This cover closes one hollow arm of a quadcopter's duct from below; three per aircraft, 6,000 a year. Datum: aircraft centre on the ground, x along the arm, z up, in mm.

- The duct's lower rim is at z 7. Air openings of 39.1 radius about (46.3, ±46.3) must stay clear. From x 43 to 68 the walls round them run on below the rim as feet, one on each side of the cover, with outer faces at up to 40.7 radius; they taper, and touch the ground from about x 55 to 59.
- The duct offers two ribs to bear on, at (39.7, ±4.5, 7), and a boss at x 70.7 for one 2 mm thread-forming screw.
- The bottom plate, z 5.5 to 7, ends in a shallow notch: x 34.8 in the middle, 36.6 at the corners. It is fitted after the cover.
- In two of the three, a flat antenna, 22 x 4 x 0.8, lies inside at x 53.
- A finger may push up with 20 N at x 46.3.
- It must come off with one screw once the plate is off, and stay clear of the ground.

One screw at the outer end leaves the inner end to be held by shape. A tongue 6 wide and 1.2 thick lies on top of the bottom plate, overlapping it by about 2.8, so the end can't drop.

The finger's 20 N acts between the ribs at x 39.7 and the screw at 70.7, which makes 20 x 6.6 x 24.4 / 31 = 104 N mm. A flat 1.2 sheet would be soft there, so the cover is a tray 3.2 deep, with its floor at z 3.8 and sloping sides. The slope also releases it from the mould. The antenna lies on the floor.

In plan the sides follow the two air openings at 40.9 radius, 1.8 clear of each and 0.2 clear of the feet. That leaves a waist 10.8 wide. PA6, injection moulded, takes this shape in one shot, with the screw's flange at the outer end.

The part in build123d (millimetres):

```python
"""Belly cover."""

import math
from build123d import *

MOTOR = 46.3  # each rotor's axis from both centre lines
CLEAR_M2 = 2.2
RIM_Z = 7
WAIST_X = 73
COVER_SCREW_R = 70.7
BELLY_R = 40.9  # plate and covers keep this far from the rotors' axes
BELLY_TIP = (34.8, 36.6)  # the notch in each tip of the bottom plate: middle and corners
COVER_Z, COVER_T, COVER_SLOPE = 3.8, 1.2, 2.2
COVER_END = 69


def path(start, *steps):
    """A face within lines and arcs: a step is a point, or (a point on the arc, its end)."""
    edges, here = [], start
    for step in steps:
        arc = isinstance(step[0], tuple)
        end = step[1] if arc else step
        if math.dist(here, end) > 1e-6:
            edges.append(Edge.make_three_point_arc(here, *step) if arc else Edge.make_line(here, end))
        here = end
    if math.dist(here, start) > 1e-6:
        edges.append(Edge.make_line(here, start))
    face = Face(Wire(edges))
    return face if face.normal_at().Z > 0 else -face


def outline(corners):
    """A face within corners (x, y) or (x, y, radius)."""
    steps = []
    for before, corner, after in zip(corners[-1:] + corners[:-1], corners, corners[1:] + corners[:1]):
        if len(corner) == 2:
            steps.append(corner)
            continue
        p = Vector(*corner[:2])
        a, b = (Vector(*before[:2]) - p).normalized(), (Vector(*after[:2]) - p).normalized()
        half, r = math.acos(a.dot(b)) / 2, corner[2]
        first, mid, last = (tuple(v)[:2] for v in (p + a * (r / math.tan(half)), p + (a + b).normalized() * (r / math.sin(half) - r), p + b * (r / math.tan(half))))
        steps += [first, (mid, last)]
    return path(*steps)


def level(z):
    return Plane.XY.offset(z)


def between_rings(along, r):
    """Half the width left between two circles of radius r about neighbouring rotors."""
    return MOTOR - math.sqrt(r * r - (along - MOTOR) ** 2)


def cover_plan(end, inset):
    """A belly cover along +x, between two rings."""
    r, near, far = BELLY_R + inset, BELLY_TIP[1] + 0.4 + inset, end - inset
    w0, w1, w2 = (between_rings(x, r) for x in (near, MOTOR + 5, far))
    return path((BELLY_TIP[0] + 0.4 + inset, 0), (near, -w0), ((MOTOR + 5, -w1), (far, -w2)), ((far - 1, 0), (far, w2)), ((MOTOR + 5, w1), (near, w0)))


def cover_room(end):
    return Solid.make_loft([(level(z) * cover_plan(end, inset)).outer_wire() for z, inset in ((COVER_Z + COVER_T, 2.9), (RIM_Z + 0.5, 1.1))], ruled=True)


with BuildPart() as cover:
    loft([level(COVER_Z) * cover_plan(COVER_END, COVER_SLOPE), level(RIM_Z) * cover_plan(COVER_END, 0)], ruled=True)
    with BuildSketch(level(RIM_Z - COVER_T)):
        add(outline([(66.5, -7.8), (73.8, -7.8, 1), (WAIST_X - 0.2, 0, 20), (73.8, 7.8, 1), (66.5, 7.8)]))
        with Locations((COVER_SCREW_R, 0)):
            Circle(CLEAR_M2 / 2, mode=Mode.SUBTRACT)
    extrude(amount=COVER_T)
    add(cover_room(COVER_END), mode=Mode.SUBTRACT)
    with BuildSketch(level(RIM_Z)):  # the tongue lies on the bottom plate
        add(outline([(32, -3, 1), (37.1, -3), (36.3, 0), (37.1, 3), (32, 3, 1)]))
    extrude(amount=COVER_T)

result = cover.part
```
